Table of a linear module: it carries fixtures and lets a cover band pass through it. Heights are from the body's top face, other places from the table's centre.

1. Top face at 19 mm, width 60 mm. DIN 508 M6 nuts (foot 13 x 6, 10 high) slide in two rows 36 mm apart.
2. Carrier head: 87 x 44 mm, top at 5.7, with M4 threads at (±14 and ±33, ±18) and 4 mm m6 dowels at (±23.5, ±18), each within a position zone of 0.02 mm, standing up to 8.5. Any table must fit any carrier.
3. Band: 21 mm wide, lifted to 6.3 over the head, where it bows up further and slides on a film tape, 110 x 19 x 0.2 mm, stuck under the table's roof.
4. Band guides: 20 x 15 mm, centred at ±78.5, seat at 5.7, each with an M3 screw and two 2.8 mm pegs at ±4.5.
5. End plates: M4 screws at (±5, height 12.5).
6. Switch brackets: 7 mm round groove, height 10.5.
7. Loads: 3,525 N up, 1,415 N sideways, 900 N along, 120 Nm yaw or pitch.
8. 600 a year.

Nut slots and side grooves run the whole length, so I extrude the section in 6063 and mill the ends and the seats underneath. The table is 177 mm long, flush with the band guides.

Each slot has an 8.2 mm neck, 4.2 mm lips and a room 14.5 mm wide, 10.5 mm deep in all. The floor left above the head is 2.8 mm thick, just enough to sink M4 countersunk heads, so nuts slide over them. At 3,525 N each of the eight screws takes 440 N. The slots' floor corners are rounded with R1.5, since the floor is thinnest beside the band's way.

That way is 22 mm wide with its roof at 6.8 mm, 0.5 mm above the band as lifted. The tape takes 0.2 mm of that, and keeps the bowed band off the aluminium. The head's pocket is 92 x 44.6 mm, so it never locates the table. The dowels do, in 4.05 mm reamed holes, while the screws' grip carries the daily load. These holes must keep to position zones of 0.02 mm, as the dowels do. The two zones then use up 0.04 mm of play at the very most, and there is at least 4.05 - 4.012 = 0.038 mm, so any table goes onto any carrier, at worst with a pinch of 0.002 mm.

The model, in CadQuery:

```python
"""The table. Heights here count from the body's underside; the body's top face, from which the brief counts, lies at z = 60."""

import math

import cadquery as cq

FRAME = 60
CORNER_R = 1
LEAD_IN = 0.4
PITCH = {3: 0.5, 4: 0.7, 5: 0.8, 12: 1, 35: 1.5}
CLEARANCE = {3: 3.4, 4: 4.5, 5: 5.5}
RUN_OUT = 3  # pitches of core hole under a blind thread
DIE_R = 0.5
SLOT_8 = 8.2
GROOVE_D = 7
SEAT_STOCK = 0.3  # left by the dies on faces that are milled
CARRIAGE_Z, CARRIAGE_LOW_Z, CARRIAGE_BEVEL = 79, 61, 2
WIPER_T = 5.5
CARRIAGE_L = 188 - 2 * WIPER_T
T_SLOT_SPAN, T_SLOT_LIP, T_SLOT_W, T_SLOT_DEPTH = 36, 4.2, 14.5, 10.5  # for T-nuts DIN 508 M6 x 8: foot 13 x 6, 10 high
T_SLOT_Z = CARRIAGE_Z - T_SLOT_DEPTH
T_SLOT_R = 1.5  # rounds the slots' floors into the webs beside the band's way, clear of the T-nuts' feet
CARRIAGE_GROOVE_Z, CARRIAGE_GROOVE_DEPTH = 70.5, 3
WIPER_SCREWS = [(side * 5, 72.5) for side in (-1, 1)]
WIPER_THREAD_DEPTH = 10
FLAT_HEAD = {4: (8, 2.3, 0.3, 2.5)}  # DIN 7991: diameter, height, rim and key
TUNNEL_W, TUNNEL_L, TUNNEL_Z = 22, 126, 66.8
HEAD_POCKET_L, HEAD_POCKET_W, POCKET_R = 92, 44.6, 5
HEAD_Z = 65.7
HEAD_SCREWS = [(end * x, side * T_SLOT_SPAN / 2) for x in (14, 33) for end in (-1, 1) for side in (-1, 1)]
HEAD_DOWELS = [(end * 23.5, side * T_SLOT_SPAN / 2) for end in (-1, 1) for side in (-1, 1)]  # locate the table, and take the yaw that its screws' grip doesn't
DOWEL_SLIP_D = 4.05
HEAD_THREAD = 4
SLIDER_L = 20
SLIDER_THREAD = 3
SLIDER_THREAD_DEPTH = 6.5
PEG_D = 3
PEG_Y = 4.5
PEG_DEPTH = 3
DOWN = (0, 0, -1)


def facing(part, origin, x_dir, normal):
    """The part with its workplane on a face that looks along the normal."""
    return part.copyWorkplane(cq.Workplane(cq.Plane(origin, x_dir, normal)))


def tapped_holes(part, points, thread, depth):
    return (
        part.pushPoints(points)
        .hole(thread, depth)
        .pushPoints(points)
        .hole(thread - PITCH[thread], depth + RUN_OUT * PITCH[thread])
    )


def countersunk_holes(part, points, z, thread, depth):
    head, _, rim, _ = FLAT_HEAD[thread]
    part = part.copyWorkplane(cq.Workplane("XY", origin=(0, 0, z))).pushPoints(points).hole(head, rim)
    return (
        part.copyWorkplane(cq.Workplane("XY", origin=(0, 0, z - rim)))
        .pushPoints(points)
        .cskHole(CLEARANCE[thread], head, 90, depth)
    )


def is_sharp_corner(edge):
    """Whether an edge along the carriage gets the die's own radius."""
    center = edge.Center()
    slot_floor = abs(center.z - T_SLOT_Z) < DIE_R
    top_corner = abs(center.y) > FRAME / 2 - 0.01 and center.z > CARRIAGE_Z - 0.01
    return not slot_floor and not top_corner


def carriage_blank():
    """The carriage as it leaves the die."""
    side = FRAME / 2
    tunnel_y = TUNNEL_W / 2 - SEAT_STOCK
    tunnel_z = HEAD_Z - SEAT_STOCK
    slot_y = T_SLOT_SPAN / 2
    lip_z = CARRIAGE_Z - T_SLOT_LIP
    groove_h = math.sqrt((GROOVE_D / 2) ** 2 - (GROOVE_D / 2 - CARRIAGE_GROOVE_DEPTH) ** 2)
    return (
        cq.Workplane("YZ", origin=(-CARRIAGE_L / 2, 0, 0))
        .moveTo(0, tunnel_z)
        .lineTo(tunnel_y, tunnel_z)
        .lineTo(tunnel_y, CARRIAGE_LOW_Z)
        .lineTo(side - CARRIAGE_BEVEL, CARRIAGE_LOW_Z)
        .lineTo(side, CARRIAGE_LOW_Z + CARRIAGE_BEVEL)
        .lineTo(side, CARRIAGE_GROOVE_Z - groove_h)
        .threePointArc((side - CARRIAGE_GROOVE_DEPTH, CARRIAGE_GROOVE_Z), (side, CARRIAGE_GROOVE_Z + groove_h))
        .lineTo(side, CARRIAGE_Z)
        .lineTo(slot_y + SLOT_8 / 2, CARRIAGE_Z)
        .lineTo(slot_y + SLOT_8 / 2, lip_z)
        .lineTo(slot_y + T_SLOT_W / 2, lip_z)
        .lineTo(slot_y + T_SLOT_W / 2, T_SLOT_Z)
        .lineTo(slot_y - T_SLOT_W / 2, T_SLOT_Z)
        .lineTo(slot_y - T_SLOT_W / 2, lip_z)
        .lineTo(slot_y - SLOT_8 / 2, lip_z)
        .lineTo(slot_y - SLOT_8 / 2, CARRIAGE_Z)
        .lineTo(0, CARRIAGE_Z)
        .mirrorY()
        .extrude(CARRIAGE_L)
        .edges("|X")
        .filter(is_sharp_corner)
        .fillet(DIE_R)
        .edges("|X")
        .filter(lambda edge: abs(edge.Center().z - T_SLOT_Z) < 0.01)
        .fillet(T_SLOT_R)
        .edges("|X")
        .filter(lambda edge: abs(edge.Center().y) > side - 0.01 and edge.Center().z > CARRIAGE_Z - 0.01)
        .fillet(CORNER_R)
    )


def pocket(length, width, low_z, high_z):
    return (
        cq.Workplane("XY", origin=(0, 0, low_z))
        .rect(length, width)
        .extrude(high_z - low_z)
        .edges("|Z")
        .fillet(POCKET_R)
    )


def peg_places(x):
    return [(end * x, side * PEG_Y) for end in (-1, 1) for side in (-1, 1)]


slider_x = CARRIAGE_L / 2 - SLIDER_L / 2

# seats of the sliding pieces and of the carrier's head
slider_seat = (
    cq.Workplane("XY", origin=(0, 0, CARRIAGE_LOW_Z))
    .rect(CARRIAGE_L, TUNNEL_W)
    .extrude(HEAD_Z - CARRIAGE_LOW_Z)
)
seats = slider_seat.union(pocket(HEAD_POCKET_L, HEAD_POCKET_W, CARRIAGE_LOW_Z, HEAD_Z))
carriage = carriage_blank().cut(seats)

# the band's way over the head
carriage = carriage.cut(pocket(TUNNEL_L, TUNNEL_W, HEAD_Z, TUNNEL_Z))

carriage = countersunk_holes(carriage, HEAD_SCREWS, T_SLOT_Z, HEAD_THREAD, T_SLOT_Z - HEAD_Z)
carriage = (
    facing(carriage, (0, 0, HEAD_Z), (1, 0, 0), DOWN)
    .pushPoints(HEAD_DOWELS)
    .cskHole(DOWEL_SLIP_D, DOWEL_SLIP_D + 2 * LEAD_IN, 90, T_SLOT_Z - HEAD_Z)
    .pushPoints(peg_places(slider_x))
    .hole(PEG_D, PEG_DEPTH)
)
carriage = tapped_holes(carriage, [(end * slider_x, 0) for end in (-1, 1)], SLIDER_THREAD, SLIDER_THREAD_DEPTH)
for end in (-1, 1):
    carriage = facing(carriage, (end * CARRIAGE_L / 2, 0, 0), (0, end, 0), (end, 0, 0))
    carriage = tapped_holes(carriage, WIPER_SCREWS, 4, WIPER_THREAD_DEPTH)

result = carriage
```
